A side display on a driving simulator hangs from arms that stick straight out of the moving frame. When the platform surges, display and arms want to swing forward and back. Please design a brace to stop that, lying level in the plane of the arms.

On the right side, from the floor under the platform's middle: the foremost arm is a 35 mm square tube centred on y = 610.6 and z = 847.5, ending at x = 1138. It carries an upright at x = 1113. The frame's side rail has its outer face at x = 882.5, is also 35 mm high at the same level, and runs forward to y = 1187.

The fore-and-aft force is about 300 N either way. Ten a year, covering both sides.

The brace should start where the load enters, so its centre line meets the arm's front face at x = 1113, in line with the upright. From there it runs forward and inward to the side rail at y = 990. That makes a triangle in plan, and the arm no longer relies on its root weld to resist sideways bending.

The brace lies 32.5° from the lengthwise direction, so 300 N becomes 300 / cos 32.5° = 356 N along it. A 25 × 25 × 2 mm S355 tube carries that at about 2 MPa. Being lower than the 35 mm members, it leaves 5 mm above and below for the welds.

The centre line is 429 mm long. The ends are sawn 32.5° and 57.5° off square, both in one plane, so the tube lies flat on the saw for both cuts. Turned over, the same piece fits the left side.

CAD program (CadQuery, mm):

```python
"""Outrigger brace, lying along x. The origin is where its centre line meets the arm's front face; z points up."""

from math import cos, radians, sin
import cadquery as cq

CAGE, LIGHT = 35, 25
LIGHT_TUBE = (LIGHT, LIGHT, 2, 3)
CAGE_X = 865
DISPLAY_W = 1620
DISPLAY_DEPTH = 60
DISPLAY_Y = 1110
DISPLAY_ANGLE = 66.5
DISPLAY_GAP = 3
UPRIGHT_X = 235
STRAP_T = 5
BRACE_Y = 990


def polar(angle, radius):
    a = radians(angle)
    return cq.Vector(radius * cos(a), radius * sin(a), 0)


CAGE_OUT = CAGE_X + CAGE / 2
BEHIND = DISPLAY_DEPTH + STRAP_T + LIGHT / 2  # from a screen to the middle of its uprights
SWEEP, BACK = polar(-DISPLAY_ANGLE, 1), polar(90 - DISPLAY_ANGLE, 1)  # along and behind the right display
SIDE_DISPLAY = cq.Vector(DISPLAY_W / 2 + DISPLAY_GAP, DISPLAY_Y - DISPLAY_GAP, 0) + SWEEP * (DISPLAY_W / 2)
INNER_UPRIGHT = SIDE_DISPLAY + BACK * BEHIND - SWEEP * UPRIGHT_X

w, h, wall, r = LIGHT_TUBE
way = cq.Vector(CAGE_OUT, BRACE_Y, 0) - cq.Vector(INNER_UPRIGHT.x, INNER_UPRIGHT.y + CAGE / 2, 0)
length = way.Length
start, end = -w * way.x / way.y, w * way.y / way.x  # the mitres' run along x over a width w


def bar(width, height, radius):
    """A bar with rounded corners, long enough to be mitred at both ends."""
    return (
        cq.Workplane("YZ", origin=(-2 * w, 0, 0))
        .rect(width, height)
        .extrude(length + 4 * w)
        .edges("|X")
        .fillet(radius)
    )


mitred = (
    cq.Workplane("XY")
    .polyline([(-start, -w), (length - end, -w), (length + end, w), (start, w)])
    .close()
    .extrude(h, both=True)
)

result = bar(w, h, r).cut(bar(w - 2 * wall, h - 2 * wall, r - wall)).intersect(mitred)
```
